A rockshaft lifts the implement on a small tool carrier. This part is its middle, to which the lift arms and the end journals are welded.

- Datum: the shaft's axis, and the machine's centre plane.
- Four arm plates, 10 mm thick with 45.2 mm bores, sit in pairs centred 175 mm to each side.
- Bearings are centred at ±235 mm, with inner faces at ±225. Journals with a collar about 10 mm long fill the gap; their spigots are turned to suit this part.
- The frame's uprights end 27 mm below the axis.
- Each cylinder pushes its pair of arms with up to 25 kN.
- With the whole implement on one side, 520 N m passes from one pair to the other. A jammed hook is outside its duty.
- 50 a year, outdoors.

Bending decides this one. Each 25 kN push acts 60 mm inside its bearing, which gives 1,500 N m all along the middle. The arms' bores set the outside at 45 mm, which clears the uprights by 4.5 mm, so only the wall is left to choose.

With 5 mm the section modulus is 5,670 mm³ and the stress 265 MPa. S235 would yield, so it is S355. A 3 mm wall would see 385 MPa and fail even in that. The 520 N m of twist adds only 46 MPa of shear.

A solid bar would also carry the load, but a tube gives the journals' spigots a bore to centre in before welding. The piece is sawn from stock tube to 428 mm, square at both ends, and has no holes. It is powder-coated with the welded shaft.

CAD program (build123d, mm):

```python
"""Rock tube."""

from build123d import *

LEFT = (1, 0, 0)
BACK = (0, 1, 0)
UP = (0, 0, 1)
ROCK_TUBE_D = 45
ROCK_TUBE_WALL = 5
ROCK_TUBE_HALF = 214
CUT = Mode.SUBTRACT


def across(axis, at):
    return {"x": Plane.YZ.offset(at), "y": Plane.XZ.offset(-at), "z": Plane.XY.offset(at)}[axis]


def along(axis):
    return {"x": LEFT, "y": BACK, "z": UP}[axis]


def circles(plane, d, centres):
    with BuildSketch(plane) as sketch:
        with Locations(*centres):
            Circle(d / 2)
    return sketch.sketch


def bosses(axis, start, end, d, centres=((0, 0),), mode=Mode.ADD):
    extrude(circles(across(axis, start), d, centres), end - start, dir=along(axis), mode=mode)


def holes(axis, start, end, d, centres=((0, 0),)):
    bosses(axis, start, end, d, centres, CUT)


with BuildPart() as part:
    bosses("x", -ROCK_TUBE_HALF, ROCK_TUBE_HALF, ROCK_TUBE_D)
    holes("x", -ROCK_TUBE_HALF, ROCK_TUBE_HALF, ROCK_TUBE_D - 2 * ROCK_TUBE_WALL)

result = part.part
```
